The arm of a mobile palletizing cell stands on one post in the middle of a welded steel chassis. Please design that post. Heights are from the floor, distances from the post's axis.

- At the foot, two cross members flank it. Their flat faces are 80 mm either side of the axis, from 70 to 130 mm up, and 260 mm long.
- At the top it carries a welded steel plate, 240 mm square, with its underside at 648 mm.

The post bears 61 kg and a bending moment of 453 N m in any direction. A hard stop can raise that to 841 N m. Bending of the post alone may lower the tool, 1.42 m out, by 0.2 mm at most. It works indoors, in halls that are sometimes cleaned wet. We need 20 a year.

Stiffness decides this part, not strength. The moment can come from any side, so I want a section that is equally stiff both ways: square tube, in S235 because it is welded at both ends.

A 160 x 160 x 6 mm tube fills the gap between the cross members, so it is welded to them without packing. Its second moment is about 14.2 x 10⁶ mm⁴. Over the 518 mm above the cross members, 453 N m tilts the top by 453,000 x 518 / (210,000 x 14.2 x 10⁶) = 0.00008 rad, which is 0.11 mm at the tool. A 100 x 100 x 5 tube would give about 0.57 mm. At 841 N m the stress is only about 5 MPa.

The tube is sawn square to 578 mm, from the cross members' underside to the plate. It has no holes. The end edges are broken by 0.3 mm, and the tube is powder coated with the chassis.

CAD program (CadQuery, mm):

```python
"""Column. z = 0 is its foot, 70 above the floor; +z is up."""

import cadquery as cq

DECK_Z = 700
EDGE_BREAK = 0.3  # laser-cut and sawn edges that a hand meets are brushed off to this, on both faces
DECK_T = 20
RAIL = (100, 60)
RAIL_Z = 100
COLUMN = 160
COLUMN_WALL = 6
COLUMN_CAP = 12
SEAT = (240, 240, 18)
SHIM = (30, 2)
SEAT_Z = DECK_Z - DECK_T - SEAT[2]
CAP_Z = SEAT_Z - SHIM[1] - COLUMN_CAP

length = CAP_Z - RAIL_Z + RAIL[1] / 2
bore = COLUMN - 2 * COLUMN_WALL

inside = (
    cq.Workplane("XY")
    .box(bore, bore, length, centered=(True, True, False))
    .edges("|Z")
    .fillet(0.5 * COLUMN_WALL)
)

result = (
    cq.Workplane("XY")
    .box(COLUMN, COLUMN, length, centered=(True, True, False))
    .edges("|Z")
    .fillet(1.5 * COLUMN_WALL)
    .cut(inside)
    .faces("|Z")
    .edges()
    .chamfer(EDGE_BREAK)
)
```
